- 6,000 a year are needed.
- Job: keep dust and splashed water (IP54) out of a ring of screws between a robot's arm tube and a joint housing. The two sides do not move against each other.
- Heights are from the housing's rim, along the tube's axis. The rim is a flat land from 55.5 to 58 mm radius at height 0.
- On the tube's side is a round shelf of 52.5 mm radius, from 8 to 13 mm height. Below it the metal steps in to 43 mm, and at 2 mm height out again to a round plate of 54.94 mm radius, which the screws clamp to the housing.
- Ten hexagon screw heads stand between rim and shelf. They reach 53.6 mm radius and 5.3 mm height.
- A rigid cover goes over everything afterwards. Its inner radius is 56.3 mm at 2 mm height, 55.5 mm at 7.7 mm and 52.4 mm at 15.7 mm; below 2 mm there is room out to 58 mm.
- The screws are tightened from the side, through the space to be sealed, so the seal has to wait on the 44 mm radius tube and close the space last. It must come off again for service.

The seal must stretch over a shelf and then close a gap without any motion, so a one-piece ring of NBR, compression moulded, does it.

Its neck is moulded at 52 mm radius, 0.5 mm under the shelf, and is 1.2 mm thick and 2.5 mm high. A hook is moulded to reach 1.7 mm under the shelf, and about 1.2 mm of that is left when the neck has stretched, so the ring cannot ride up; passing the shelf stretches the hook by 1.7/50.8, about 3 %. On its way to the tube the ring first passes the plate under the screw heads, which stretches the hook by 4.14/50.8, about 8 %; NBR bears both easily. A groove round the neck, 1.8 mm wide and 0.3 mm deep, takes a garter spring that keeps the grip when the rubber relaxes.

From there a 0.9 mm skirt widens past the screw heads to a bore of 55.1 mm radius and stays inside the cover. It ends in a lip at 56.9 mm radius, near the middle of the housing's land. The lip is moulded 0.6 mm below the land's plane, so the land bends it back and it presses all round.

The part in build123d (millimetres):

```python
"""Collar boot."""

import math
from build123d import *

DRILL_POINT = 140
SEAL_WALL = 0.9
LIP_TIP = 0.3
UPPER_SHELF = (52.5, 8)
BOOT_GRIP, BOOT_HOOK = (0.5, 1.2, 2.5), (1.7, 1)  # on the shelf: under size, wall, height; under it: reach, thickness
BOOT_SKIRT, BOOT_LIP = (55.1, 1.3, 3.2), (56.9, 0.6)  # bore, from, to; radius of the tip, and how far the rim bends it back
GARTER_GROOVE = (1.8, 0.3)


def tan(angle):
    return math.tan(math.radians(angle))


def chamfered(corners):
    """A closed outline from corners (r, z), or (r, z, chamfer)."""
    outline = []
    for k, corner in enumerate(corners):
        here = Vector(corner[:2])
        beside = (corners[k - 1], corners[(k + 1) % len(corners)])
        points = [here + (Vector(p[:2]) - here).normalized() * corner[2] for p in beside] if len(corner) == 3 else [here]
        outline += [(p.X, p.Y) for p in points]
    return outline


def turned(corners, mode=Mode.ADD, on=Plane.XY):
    """Revolves an outline about the z axis of a plane."""
    with BuildSketch(Plane(on.origin, on.x_dir, -on.y_dir)) as section:
        Polygon(*chamfered(corners), align=None)
    revolve(section.sketch, Axis(on.origin, on.z_dir), mode=mode)


def drill(*patterns):
    for h in patterns:
        mouth = [(h.d / 2, 0)]
        if h.counterbore:
            mouth = [(h.counterbore[0] / 2, 0), (h.counterbore[0] / 2, h.counterbore[1]), (h.d / 2, h.counterbore[1])]
        if h.countersink:
            mouth = [(h.countersink / 2, 0), (h.d / 2, (h.countersink - h.d) / 2)]
        core = h.core / 2 - 0.1 * h.reamed
        foot = [(core, h.depth), (core, h.drilled)] if h.drilled > h.depth else []
        point = 0 if h.through else core / tan(DRILL_POINT / 2)
        with BuildPart(mode=Mode.PRIVATE) as hole:
            turned([(0, 0), *mouth, (h.d / 2, h.depth), *foot, (0, h.drilled + point)])
        add([Plane(p, h.on.y_dir, h.along).location * hole.part for p in h.mouths], mode=Mode.SUBTRACT)


def turned_piece(outline, *holes):
    with BuildPart() as part:
        turned(outline)
        drill(*holes)
    return part.part


def boot_outline():
    """The seal round the ring of screws, under the rigid cover: it grips and hooks the shelf on the tube's side,
    and presses its lip on the housing's rim. It is drawn as moulded."""
    (shelf, under), (tight, wall, height), (reach, hook), (skirt, low, high), (tip, press) = UPPER_SHELF, BOOT_GRIP, BOOT_HOOK, BOOT_SKIRT, BOOT_LIP
    bore, outer, middle, (width, depth) = shelf - tight, skirt + SEAL_WALL, under + height / 2, GARTER_GROOVE
    return [(tip, -press), (tip + LIP_TIP, 0.5 - press), (outer, low + 0.4), (outer - 0.05, high + 0.4), (bore + wall, middle - width / 2),
            (bore + wall - depth, middle), (bore + wall, middle + width / 2), (bore + wall - 0.05, under + height),
            (bore + 0.05, under + height), (bore, under), (shelf - reach, under), (shelf - reach + 0.05, under - hook), (shelf + tight, under - hook),
            (skirt - 0.05, high), (skirt, low), (tip - LIP_TIP, -press)]


result = turned_piece(boot_outline())
```
